- The output member of a planetary gearbox: it gathers the pull of three planets and is the hub that the customer bolts to.
- Datum z = 0: the plane where a separate rear wall closes the planet space. That wall has a 50.015 mm journal and must run true; it is held by three M5 screws on a 19 mm radius, midway between the planets.
- Planets: 27.9 mm across, 19 mm off the axis at 0, 120 and 240°, in a space 17.3 high. Pin ends are 9.015 mm, 8.5 deep.
- A 12.6 mm sun gear reaches z = 17.8.
- Front bearing: bore 55, width 17, front face at z = 37.3. Then a seal on 70 mm, 6 wide.
- Hub face at z = 50.8: 63 h7 x 6, recess 31.5 H7, eight M6 on 50 mm, 6 H7 dowel at -22.5°.
- Behind the bearing it passes a 63.7 mm bore.
- 250 N m peak; 3,300 N radial and 1,700 N axial at the hub face. 5,000 a year.

Hub, bearing journal and planet supports are one forging of tempered 42CrMo4, so the torque that enters at the front pin holes crosses no joint on its way to the hub.

Three windows 29 mm wide clear each planet by 0.57 mm and leave three posts between them. The posts carry the rear wall, and the M5 threads go into their ends. They stay within 54.5 mm, so the front bearing slides over them to its 55.02 mm journal. A lip 2 mm high on each post fits round the rear wall's journal with 0.015 mm of play and centres it.

Journal, lips, seal land and hub are ground in one holding. The pin holes come last, reamed through both walls while they are bolted together, because they set how the planets share the load. The hub recess is 12 mm deep, which leaves 19.5 mm of solid steel between it and the sun's pocket.

CAD program (CadQuery, mm):

```python
"""Carrier."""

import math
import cadquery as cq

PLANETS = 3
ORBIT_R = 19
FACE_W = 16
FRONT_BEARING, REAR_BEARING = (55, 80, 17), (50, 72, 15)  # 32911 and 32910, back to back
CAGE_ROOM = 3  # the catalogue's free room behind each cup
OUTPUT_SEAL = (70, 82, 6)
PITCH = {4: 0.7, 5: 0.8, 6: 1, 8: 1.25}
PRESS = 0.02
LIGHT_PRESS = 0.015
SNUG = 0.015
EDGE, LEAD_IN, CORNER_R, TAP_MOUTH = 0.3, 0.5, 0.5, 0.2
HOUSING_H = 53
FLANGE_Z = 23
FLANGE_T = 7
FLANGE_TOP = FLANGE_Z + FLANGE_T
WASHER_T = 0.5
END_PLAY = 0.3
WINDOW_H = FACE_W + 2 * WASHER_T + END_PLAY  # between the carrier's walls; the ring's teeth are as long
SEAL_SEAT_Z = HOUSING_H - LEAD_IN - OUTPUT_SEAL[2]
FRONT_SEAT_Z = SEAL_SEAT_Z - FRONT_BEARING[2]
RING_TOP = FRONT_SEAT_Z - CAGE_ROOM
RING_Z = RING_TOP - WINDOW_H
HUB_D, HUB_H, HUB_EDGE, HUB_STANDOUT = 63, 6, 0.8, 30  # h7; its face stands 30 ahead of the flange
RECESS_D, RECESS_H = 31.5, 12  # H7
HUB_PCD, HUB_HOLES, HUB_THREAD, DOWEL_D, DOWEL_ANGLE = 50, 8, 6, 6, -22.5
HUB_THREAD_L, HUB_DRILL_L, DOWEL_L = 10, 12, 8
CARRIER_H = FLANGE_TOP + HUB_STANDOUT - RING_Z
SHOULDER_Z = SEAL_SEAT_Z - RING_Z
JOURNAL_D, REAR_JOURNAL_D = FRONT_BEARING[0] + PRESS, REAR_BEARING[0] + LIGHT_PRESS  # m5
POSTS_D, POST_ANGLE, WINDOW_W = 54.5, 180 / PLANETS, 29
LIP_D, LIP_H = REAR_JOURNAL_D + SNUG, 2  # the posts' lips centre the plate by its journal
SUN_ROOM_D, SUN_ROOM_H = 22, WINDOW_H + 2
PIN_HOLE_D, PIN_HOLE_L = 9, 10  # reamed through plate and carrier while they are bolted together
PRELOAD_PCD = 38
PRELOAD_THREAD = 5
PRELOAD_THREAD_L = 10.5
PRELOAD_DRILL_L = 13
CARRIER_OUTSIDE = [
    (POSTS_D, -LIP_H, "C", LEAD_IN), (POSTS_D, WINDOW_H + 0.5), (JOURNAL_D, WINDOW_H + 2), (JOURNAL_D, SHOULDER_Z, "R", CORNER_R),
    (OUTPUT_SEAL[0], SHOULDER_Z, "C", EDGE), (OUTPUT_SEAL[0], CARRIER_H - HUB_H, "C", LEAD_IN), (HUB_D, CARRIER_H - HUB_H, "R", CORNER_R), (HUB_D, CARRIER_H, "C", HUB_EDGE)]
CARRIER_REAR_BORE = [(LIP_D, -LIP_H, "C", EDGE), (LIP_D, 0, "R", CORNER_R), (SUN_ROOM_D, 0, "C", EDGE), (SUN_ROOM_D, SUN_ROOM_H, "R", CORNER_R), (0, SUN_ROOM_H)]
CARRIER_RECESS = [(0, CARRIER_H - RECESS_H), (RECESS_D, CARRIER_H - RECESS_H, "R", CORNER_R), (RECESS_D, CARRIER_H, "C", LEAD_IN)]


def half_section(corners):
    """The closed outline of a turned body, right of its axis."""
    points = [(c[0] / 2, c[1]) for c in corners]
    section = cq.Sketch().polygon(points + points[:1])
    for d, z, kind, size in (c for c in corners if len(c) == 4):
        corner = section.reset().vertices(cq.selectors.NearestToPointSelector((d / 2, z, 0)))
        section = corner.chamfer(size) if kind == "C" else corner.fillet(size)
    return section.reset()


def polar(radius, angle):
    return radius * math.cos(math.radians(angle)), radius * math.sin(math.radians(angle))


def drilled(d, depth, thread=None, thread_l=0, mouth=EDGE):
    """A blind hole down from z = 0, with the drill's 140 degree point; a thread stands at its major diameter."""
    top = thread or d
    steps = [(thread / 2, -thread_l), (d / 2, -thread_l)] if thread else []
    return (
        cq.Workplane("XZ")
        .polyline([(0, 0), (top / 2 + mouth, 0), (top / 2, -mouth), *steps, (d / 2, -depth), (0, -depth - d / 2 * math.tan(math.radians(20)))])
        .close()
        .revolve(360, (0, 0, 0), (0, 1, 0))
        .val()
    )


def tap_drill(thread):
    return round(thread - PITCH[thread] + 0.01, 1)


def tapped(thread, thread_l, drill_l):
    return drilled(tap_drill(thread), drill_l, thread, thread_l, TAP_MOUTH)


def make_carrier():
    carrier = (
        cq.Workplane("XZ")
        .placeSketch(half_section(CARRIER_OUTSIDE + CARRIER_RECESS[::-1] + CARRIER_REAR_BORE[::-1]))
        .revolve(360, (0, 0, 0), (0, 1, 0))
    )
    windows = (  # planet windows, which leave three posts
        cq.Workplane("XY", origin=(0, 0, -LIP_H))
        .polarArray(2 * ORBIT_R, 0, 360, PLANETS)
        .slot2D(2 * ORBIT_R + WINDOW_W, WINDOW_W)
        .extrude(WINDOW_H + LIP_H)
    )
    pin_hole = drilled(PIN_HOLE_D, PIN_HOLE_L)
    pin_holes = (
        cq.Workplane(cq.Plane((0, 0, WINDOW_H), (1, 0, 0), (0, 0, -1)))
        .polarArray(ORBIT_R, 0, 360, PLANETS)
        .eachpoint(lambda loc: pin_hole.moved(loc))
    )
    preload_hole = tapped(PRELOAD_THREAD, PRELOAD_THREAD_L, PRELOAD_DRILL_L)
    preload_holes = (
        cq.Workplane(cq.Plane((0, 0, 0), (1, 0, 0), (0, 0, -1)))
        .polarArray(PRELOAD_PCD / 2, POST_ANGLE, 360, PLANETS)
        .eachpoint(lambda loc: preload_hole.moved(loc))
    )
    hub_hole = tapped(HUB_THREAD, HUB_THREAD_L, HUB_DRILL_L)
    hub_holes = (
        cq.Workplane("XY", origin=(0, 0, CARRIER_H))
        .polarArray(HUB_PCD / 2, 0, 360, HUB_HOLES)
        .eachpoint(lambda loc: hub_hole.moved(loc))
    )
    dowel_hole = cq.Workplane(obj=drilled(DOWEL_D, DOWEL_L)).translate((*polar(HUB_PCD / 2, DOWEL_ANGLE), CARRIER_H))
    return carrier.cut(windows).cut(pin_holes).cut(preload_holes).cut(hub_holes).cut(dowel_hole)


result = make_carrier()
```
